The lighter leg of a measuring bridge is a rectangular tube. It needs a piece at its top that joins it to the beam above.

- The tube is 60 x 90 mm outside. Its upper end is milled out to 54 x 84 mm, corner radius 6, for a depth of 45 mm, flush with the beam's flat underside.
- The beam has four M8 threads, 14 mm either side of the leg's axis across and 28 mm along, through a 12 mm wall.
- An air tube of 4 mm comes down the axis.
- Two M5 screws come through the tube's outer 90 mm wall, 35 mm below the beam and 14 mm either side of its middle.
- On the inner wall, two M3 screw tips reach in slightly, 13 and 33 mm behind the axis, 6.5 and 8 mm below the beam.
- Load 400 N down, hardly any sideways.
- 200 a year.

The joint must set the tube square to the beam, and 400 N hardly loads it. A solid plug does this best: its top bolts flat to the beam and its sides line up the tube.

I mill it from 6061 plate, 53.9 x 83.9 mm, which leaves 0.1 mm in all for adhesive. It fills the full 45 mm of the bore, so the bond is long compared with the play. The edges have 0.5 mm chamfers to start the fit.

Four 9 mm holes run right through for M8 x 55 screws, which reach 10 mm into the beam. They are tightened before the tube goes on. An 8 mm hole on the axis passes the air tube. Two M5 threads in the outer side hold the leg as well as the adhesive, and two shallow 4 mm pockets clear the M3 tips.

Without these nine holes the head would be a plain block that can't be bolted to the beam and blocks the air tube. The four 9 mm holes and the 8 mm hole go through all 45 mm. The two M5 threads are 11 mm deep and drilled 4.2 mm to 14 mm, for M5 x 12 screws, which reach 9 mm past the tube's 3 mm wall. The two 4 mm pockets are 2 mm deep.

The model, in build123d:

```python
"""Support head. The origin is on the leg's axis at the plug's lower end; z points up, and the beam's underside is at z = 45. The leg's outer wall is on the -x side, and +y points to the back."""

import math
from collections import defaultdict
from build123d import *

SUPPORT = (60, 90)
SUPPORT_WALL, END_BORE_R, PLUG_PLAY, LEAD_IN = 3, 6, 0.1, 0.5  # the tube's ends are milled out to this wall for their plugs
LEG_HEAD_H = 45
CUT = Mode.SUBTRACT


def about(size, centre=0):
    return (centre - size / 2, centre + size / 2)


def oblong(x, y, r=0):
    return [(x[0], y[0], r), (x[1], y[0], r), (x[1], y[1], r), (x[0], y[1], r)]


def sketch_of(outline):
    """The face inside an outline."""
    with BuildSketch() as sketch:
        corners = [p[:2] for p in outline]
        Polygon(*(corners if turning(outline) > 0 else corners[::-1]), align=None)
        for x, y, r in (p for p in outline if len(p) > 2 and p[2] > 0):
            fillet(sketch.vertices().sort_by_distance((x, y, 0))[0], r)
    return sketch.sketch


def turning(outline):
    return math.copysign(1, sum(a[0] * b[1] - b[0] * a[1] for a, b in zip(outline, outline[1:] + outline[:1])))


def prism(axis, outline, span, mode=Mode.ADD):
    """An outline extruded along an axis. It is drawn in y z for X, in x z for Y, in x y for Z."""
    plane = {"X": Plane.YZ.offset(min(span)), "Y": Plane.XZ.offset(-max(span)), "Z": Plane.XY.offset(min(span))}[axis]
    return extrude(plane * sketch_of(outline), abs(span[1] - span[0]), dir=plane.z_dir, mode=mode)


def drill(holes):
    cutters = []
    for hole in holes:
        plane = Plane(hole.at, z_dir=hole.way)
        cutters.append(Solid.make_cylinder(hole.d / 2, hole.depth + 0.3 * hole.through, plane))
        if hole.core:
            cutters.append(Solid.make_cylinder((hole.d - hole.pitch) / 2, hole.core, plane))
    add(cutters, mode=CUT)


class Bore:
    """A drilled hole: mouth, direction, diameter and depth; with a pitch it is tapped that deep and drilled on to `core`."""

    def __init__(self, at, way, d, depth, pitch=0, core=0, through=False):
        self.at, self.way, self.d, self.depth = at, way, d, depth
        self.pitch, self.core, self.through = pitch, core, through


HOLES = defaultdict(list)
HOLES["Support head"] = [
    *(Bore((x, y, 0), (0, 0, 1), 9, LEG_HEAD_H, through=True) for x in (-14, 14) for y in (-28, 28)),  # for the M8 x 55 screws, up into the beam
    Bore((0, 0, LEG_HEAD_H), (0, 0, -1), 8, LEG_HEAD_H, through=True),  # for the air tube
    *(Bore((-27, y, 10), (1, 0, 0), 5, 11, pitch=0.8, core=14) for y in (-14, 14)),  # for the M5 x 12 screws through the leg's outer wall
    *(Bore((27, y, z), (-1, 0, 0), 4, 2) for y, z in ((13, 38.5), (33, 37))),  # room for the M3 screws' tips
]


def end_bore(size, wall, play=0):
    """The milled end of a tube; with play, the plug that goes into it."""
    return oblong(*(about(side - 2 * wall - play) for side in size), END_BORE_R)


SUPPORT_PLUG = end_bore(SUPPORT, SUPPORT_WALL, PLUG_PLAY)
piece = "Support head"
outline = SUPPORT_PLUG
height = LEG_HEAD_H

with BuildPart() as plug:
    prism("Z", outline, (0, height))
    chamfer(plug.edges().filter_by(Plane.XY), LEAD_IN)
    drill(HOLES[piece])

result = plug.part
```
